A sprung flap covers an outdoor socket and holds the plug in. Datum: panel face z = 0, socket axis, y up; lid shut.
- Rim at z = 46: bore 45, outside 50.2, with a lobe of R6.2 and a 7.4 keyway at y = -22.5. Inside is a 35 core.
- Hinge: 5 pin at y = 33.6, z = 34.5, between ears 22.8 apart.
- Open stop, beyond 100 degrees: ledges at y = 24.6, x = ±8.9 to 12.3, up to z = 31.5.
- Spring round the pin: 13.8 across, 17.2 long, with a leg running 9.5 forward, 6.2 below the pin, and pressing down. 135 N mm shut, 295 open; at most 6 N to lift.
- Plug lug: 29 to 31 above the axis, ending at z = 86 to 87; hold a 50 N pull.
- Foam seal, 2 thick, squeezed by a quarter. Label 28 × 21 × 0.2.
- Two slides, half-degree draft; 100,000 yearly.

Lifting force sets the tab: its tip is 63 from the pin, so 295 N mm needs 4.7 N.

PA6 V0, injection moulded, gives a tough flap. Two side slides form the hinge block's cheeks and its 5.3 bore. The block is 22.2 wide, 0.3 a side inside the ears, with a 17.8 pocket for the spring and a shelf for its leg. Shallow pockets core the cheeks. Their heels have flats 9 from the pin, which land on the ledges at 112 degrees.

The peg that catches the lug swings past it first: the inner edge of its tip is about 53.5 from the pin, the lug's top corner 52.7 at most. It is 4.8 wide, projects 5 past the rim and fits the keyway when shut. With 50 N at its tip it bends at about 16 MPa, and a gusset inside the lid backs it.

A 1.5 deep recess leaves the foam 0.5 proud, so the skirt lands on the rim after a quarter's squeeze.

Extruded straight, the gusset's sides, the cheek pockets and the bore would miss the half degree and drag on the steel. At 0.6 degrees the gusset thins by 0.04 a side toward the rim, the pockets narrow by 0.01 a side toward their floors, and the bore widens from 5.3 at the spring pocket to 5.35 at the cheek's face.

The model, in build123d:

```python
"""Lid. Drawn shut."""

from math import cos, radians, sin, tan
from build123d import *

DRAFT = 0.6
SLOPE = tan(radians(DRAFT))
WALL = 2
PLAY = 0.2
FLANGE = 57.5
RIM = 46
COLLAR_R = 25.1
KEY_AT = 22.5
HINGE_Y, HINGE_Z = 33.6, 34.5
HINGE = Plane.YZ.shift_origin((0, HINGE_Y, HINGE_Z))
LID_OPEN = 112
STOP_BACK = 3
LID_R, LID_T, LID_EDGE, TAB_R = 25.8, 6.5, 1.2, 6.9
CROWN_R, CROWN_DROP = 18, 1.3  # flat under the label, then falling to the tip of the tab
SKIRT_T, SKIRT_DEPTH, LID_WALL = 2.4, 1.5, 3
PEG_W, PEG_FROM, PEG_H = 4.8, 19.4, 5  # drops behind the plug's lug, which ends 40 to 41 in front of the rim (IEC 60309-2)
GUSSET_W, GUSSET_L = 2.6, 14  # backs the peg inside the lid
PEG_CORE_D = 2.2
BLOCK_W, BLOCK_ROOT, BLOCK_TOP, KNUCKLE_R, BACK_ANGLE = 22.2, 17, 14, 6, 39
HEEL_R, HEEL_L = 9, 9
POCKET_W, POCKET_END, SHELF_FROM = 17.8, 10, 2  # room for the spring
POCKET_SIDE = Plane((POCKET_W / 2, 0, HINGE_Z), z_dir=(1, 0, SLOPE))
CORING_DEPTH, LID_BORE = 1.2, 5.3
SEAL_BORE_R = 20
LABEL_W, LABEL_H, LABEL_R, LABEL_T = 28, 21, 2, 0.2
WIRE = 1.4
COIL_R = 6.2


def polar(r, angle, along=0):
    """The point at r and angle, moved along the tangent there."""
    return tuple(Vector(r, along).rotate(Axis.Z, angle))[:2]


def turned(*profile):
    """A solid of revolution about Z, from (r, z) corners."""
    with BuildPart() as body:
        with BuildSketch(Plane.XZ):
            Polygon(*profile, align=None)
        revolve(axis=Axis.Z)
    return body.part


def drafted(d, root, tip, draft=DRAFT):
    """A round boss or hole of diameter d at its root, drafted toward its tip."""
    return turned((0, root), (d / 2, root), (d / 2 - abs(tip - root) * tan(radians(draft)), tip), (0, tip))


def lid_outline(inset=0):
    with BuildSketch() as outline:
        with Locations(Rot(0, 0, -90)):
            Circle(LID_R - inset)
        with Locations(Location((0, -KEY_AT), 90)):
            Circle(TAB_R - 0.7 * inset)
        fillet(outline.vertices(), 1 + inset)
    return outline.sketch


def peg_outline():
    with BuildSketch() as outline:
        with Locations((0, -KEY_AT)):
            Circle(PEG_W / 2)
            Rectangle(PEG_W, KEY_AT - PEG_FROM, align=(Align.CENTER, Align.MIN))
    return outline.sketch


def on_back(r, y):
    """The point at y on a line that runs along the hinge block's sloping back, r from the pin."""
    return (r - y * sin(radians(BACK_ANGLE))) / cos(radians(BACK_ANGLE)), y


def cheek_pockets():
    """Three cored pockets that fan out from the pin in each cheek of the hinge block."""
    with BuildSketch() as pockets:
        with Locations((-5.7, 4.5)):
            SlotOverall(9, 1.8, rotation=90)
        Polygon((-3.4, 3), (-0.4, 4.2), (-2.2, 8.6), (-3.4, 8.6), align=None)
        Polygon((0.8, 4.1), (3.3, 2.6), (3.7, 3), (-0.8, 8.1), align=None)
    return pockets.sketch


under, rim, top = COLLAR_R + 2 * PLAY - HINGE_Y, RIM - HINGE_Z, RIM + LID_T
floor, heel, reach = -COIL_R - WIRE / 2, LID_OPEN - 180, KEY_AT + TAB_R + 1
with BuildPart() as lid:
    with BuildSketch(Plane.XY.offset(RIM)):
        add(lid_outline())
    extrude(amount=LID_T + 1, taper=2)
    add(turned((0, RIM), (reach, RIM), (reach, top - CROWN_DROP), (CROWN_R, top), (0, top)), rotation=(0, 0, 90), mode=Mode.INTERSECT)
    fillet(lid.edges().filter_by_position(Axis.Z, top - CROWN_DROP, top - CROWN_DROP / 2), LID_EDGE)
    fillet(lid.faces().filter_by(Plane.XY).sort_by(Axis.Z)[-1].edges(), CROWN_R)
    # Hinge block: its sloping back runs out into the heels
    with BuildSketch(HINGE) as block:
        with BuildLine():
            knuckle = CenterArc((0, 0), KNUCKLE_R, -90, -50)
            Polyline(knuckle @ 1, (under, 0), (under - 0.15, rim), (under - 4, rim), (under - 4, BLOCK_ROOT), (under, BLOCK_ROOT),
                     on_back(KNUCKLE_R, BLOCK_TOP), polar(HEEL_R, heel, HEEL_L), polar(HEEL_R, heel, STOP_BACK), knuckle @ 0)
        make_face()
        fillet(block.vertices().sort_by(Axis.Y)[-3], 3)
    extrude(amount=BLOCK_W / 2, both=True)
    # Spring pocket, open to the rear; the spring's leg lies on the shelf at its floor
    with BuildPart(mode=Mode.SUBTRACT):
        with BuildSketch(HINGE):
            Polygon((-9, -8), (13, -8), (13, POCKET_END), (floor, POCKET_END), (floor - 0.1, SHELF_FROM), (-9, SHELF_FROM), align=None)
        extrude(amount=BLOCK_W)
        split(bisect_by=POCKET_SIDE, keep=Keep.BOTTOM)
        mirror(about=Plane.YZ)
    # Cheek pockets and bore widen outward for the side slides; the bore has its size at the spring pocket
    for side in (1, -1):
        with BuildSketch(HINGE.offset(side * BLOCK_W / 2)):
            add(cheek_pockets())
        extrude(amount=-side * CORING_DEPTH, taper=DRAFT, mode=Mode.SUBTRACT)
        with Locations(HINGE):
            add(drafted(LID_BORE + (BLOCK_W - POCKET_W) * SLOPE, side * BLOCK_W / 2, 0), mode=Mode.SUBTRACT)
    # Seal seat, peg with its gusset, and label recess
    with BuildSketch(Plane.XY.offset(RIM)):
        add(lid_outline(SKIRT_T))
    extrude(amount=SKIRT_DEPTH, taper=1, mode=Mode.SUBTRACT)
    add(turned((0, RIM), (SEAL_BORE_R + 1, RIM), (SEAL_BORE_R - 2, top - LID_WALL), (0, top - LID_WALL)), mode=Mode.SUBTRACT)
    extrude(-(Pos(0, 0, top - LID_WALL) * peg_outline()).face(), LID_T - LID_WALL + PEG_H, taper=DRAFT)
    fillet(lid.edges().filter_by_position(Axis.Y, -FLANGE, 0).group_by(Axis.Z)[0], 0.4)
    with BuildPart():  # the gusset thins toward the rim
        with BuildSketch(Plane.YZ.shift_origin((0, -PEG_FROM, 0))):
            Polygon((-1, RIM), (GUSSET_L / 4, RIM), (GUSSET_L, top - WALL), (-1, top - WALL), align=None)
        extrude(amount=GUSSET_W)
        split(bisect_by=Plane((GUSSET_W / 2, 0, top - LID_WALL), z_dir=(1, 0, -SLOPE)), keep=Keep.BOTTOM)
        mirror(about=Plane.YZ)
    with Locations((0, -KEY_AT)):
        add(drafted(PEG_CORE_D, RIM - PEG_H, RIM + SKIRT_DEPTH), mode=Mode.SUBTRACT)
    with BuildSketch(Plane.XY.offset(RIM + LID_T)):
        RectangleRounded(LABEL_W + 2 * PLAY, LABEL_H + 2 * PLAY, LABEL_R + PLAY)
    extrude(amount=-LABEL_T, mode=Mode.SUBTRACT)

result = lid.part
```
